A patrol robot's fuses and brake release sit under the rear of its roof. A technician must reach them in the field, in rain, with one key. Datum: X forward from the mast, Y left, Z up from the ground (mm).

- Roof around it: top at z=735, 4 thick. Its opening widens from |y|≈120 at x=−210 to |y|=295 at x=−574.5, and stays so to the tail.
- Tail moulding: a ledge with its top at z=687; the roof's tail face leans through x=−650 at z=735 and x=−655 at z=687, with the edge rounded to 20.
- Support: a cross-member with its top at z=731 and M5 nuts at (−384,±184).
- On top: a beacon at (−590,0) and an antenna at (−333,0), 0.5 kg together. Each has M4 threads at ±22 along X, a sealing ring of 56 and a plug that passes a 20 hole.
- Two ribs, strips 3 thick glued to the hatch alone, will cover the side seams. The hatch's screws pass through them.
- Below: sealed boxes in a bay that drains, so the seams need no seal.
- Full sun; ten a year.

Apart from one bend at the tail the hatch is flat, so it needs no forming mould. I cut it by laser from 4 mm ASA sheet and bend it hot over a form, with a 16 mm inside radius that gives the roof's 20 outside. ASA stands the sun and takes the same paint as the roof.

Its outline follows the opening with a 2 mm gap. Across 586 mm the sheet grows about 1 mm on each side over 40 K, so it stays clear of the roof. The outer edge of the bent end stops 0.5 mm above the tail ledge. As the tail face leans, the inner edge of a square-cut end lies 0.4 mm lower, only 0.08 mm above the ledge. So after bending I file the end level with its outer edge; the model shows it square.

Two slots over the cross-member, 5.5 mm wide and 7 mm long in Y, take the only screws that must be undone. The sheet lies directly on that member, so tightening them does not bow it. In round holes heat would: over the same 40 K the sheet grows 0.7 mm outward at each screw, at least 0.5 mm more than the metal member, and a 5.5 mm hole leaves an M5 screw only 0.25 mm. The slots leave it 1 mm each way. When hot, they let the hatch lie up to 0.5 mm off centre, and the 2 mm gap still takes that and the 1 mm of growth. The ribs move with the sheet, so I ask their designer for the same slots at the same places. A sheet clamped hard cannot slide in them, so I choose screws with a nylon patch against working loose, to be turned only until their heads touch the ribs.

Beacon and antenna screw on from below through 4.5 mm holes, inside their sealing rings. None of these holes is left open to the rain, and both lift off with the hatch.

The model, in build123d:

```python
"""Roof hatch. Sheet, bent hot at the tail; it lifts out with both ribs over the fuses and the brake release."""

from build123d import *

REAR_BOW = (400, 55)
ROOF_Z = 735
TAIL_Y = 293
TAIL_BAND_Z = 687
WALL = 3
COVER_T = 4
SEAM = 0.5
COVER_R = 20
COVER_END_X = -655
LID_EDGE, LID_CREST_X = [(-212, 118), (-575, TAIL_Y), (-700, TAIL_Y)], -650  # roof hatch; its seams lie under the ribs
LID_SCREWS = [(16 - REAR_BOW[0], y) for y in (-184, 184)]
LID_SLOT_L = 7  # along Y: in the sun the sheet grows more than the metal under it
BEACON_X = -590
PUCK_X = -333
UNIT_PITCH, UNIT_CABLE_D = 44, 20  # two M4 screws and a hole for the plug behind each lamp, camera and antenna
CLEAR = {3: 3.4, 4: 4.5, 5: 5.5, 6: 6.6, 8: 9, 10: 11, 12: 13}
DOWN = (Align.CENTER, Align.CENTER, Align.MAX)
TOP = Plane.XY
SIDE = Plane.XZ
CUT, COMMON = Mode.SUBTRACT, Mode.INTERSECT
Z = Vector(0, 0, 1)
FAR = 1500


def both(half, across=1):
    """A half outline and its mirror image; across is the coordinate that changes sign."""
    side = [p for p in half if p[across]]
    return side + [tuple(-v if k == across else v for k, v in enumerate(p)) for p in reversed(side)]


def outline(points, plane=TOP):
    """A closed sketch through (u, v) corners; a third number rounds that corner."""
    with BuildSketch(plane) as sketch:
        Polygon(*[p[:2] for p in points], align=None)
        for u, v, radius in (p for p in points if len(p) > 2):
            fillet(sketch.vertices().sort_by_distance((u, v, 0))[0], radius)
    return sketch.sketch


def prism(points, plane, start=-FAR, end=FAR):
    """An outline drawn on TOP or SIDE and run from start to end along Z or Y."""
    way = -plane.z_dir if plane is SIDE else plane.z_dir
    with BuildPart() as part:
        extrude(outline(points, Plane(way * start, plane.x_dir, plane.z_dir)), end - start, dir=way)
    return part.part


def shifted(line, distance, closed=False):
    """The corners of a line that runs parallel, to its left."""
    points, out = [Vector(*p[:2]) for p in line], []
    for k, p in enumerate(points):
        before = p - points[k - 1] if k or closed else points[1] - p
        after = points[(k + 1) % len(points)] - p if k < len(points) - 1 or closed else before
        a, b = Z.cross(before.normalized()), Z.cross(after.normalized())
        q = p + (a + b) * (distance / (1 + a.dot(b)))
        out.append((q.X, q.Y, before.cross(after).Z))
    return out


def strip(line, thickness, radius):
    """The section of a sheet that lies to the left of a line and is bent at its corners with that inside radius."""
    def rounded(distance, inner):
        corners = shifted(line, distance)
        return [(u, v, radius + thickness * (turn * inner < 0)) if abs(turn) > 1e-9 else (u, v) for u, v, turn in corners]
    return rounded(0, -1) + rounded(thickness, 1)[::-1]


def holes(diameter, depth, places):
    with Locations(*places):
        Cylinder(diameter / 2, depth, align=DOWN, mode=CUT)


def unit_seat(seat, pitch=UNIT_PITCH, wall=WALL, cable=UNIT_CABLE_D):
    """Two screw holes and a cable hole in the wall under a lamp, camera or antenna."""
    holes(CLEAR[4], wall + 1, [seat * Pos(x * pitch / 2, 0) for x in (-1, 1)])
    holes(cable, wall + 1, [seat])


BEACON_SEAT, PUCK_SEAT = Pos(BEACON_X, 0, ROOF_Z), Pos(PUCK_X, 0, ROOF_Z)

with BuildPart() as part:
    add(prism(strip([(LID_EDGE[0][0], ROOF_Z), (LID_CREST_X, ROOF_Z), (COVER_END_X, TAIL_BAND_Z + SEAM)], COVER_T, COVER_R - COVER_T), SIDE))
    add(prism(both(LID_EDGE), TOP), mode=COMMON)
    with BuildSketch(TOP.offset(ROOF_Z)), Locations(*LID_SCREWS):
        SlotOverall(LID_SLOT_L, CLEAR[5], rotation=90)
    extrude(amount=-COVER_T, mode=CUT)
    for seat in (BEACON_SEAT, PUCK_SEAT):
        unit_seat(seat, wall=COVER_T)

result = part.part
```
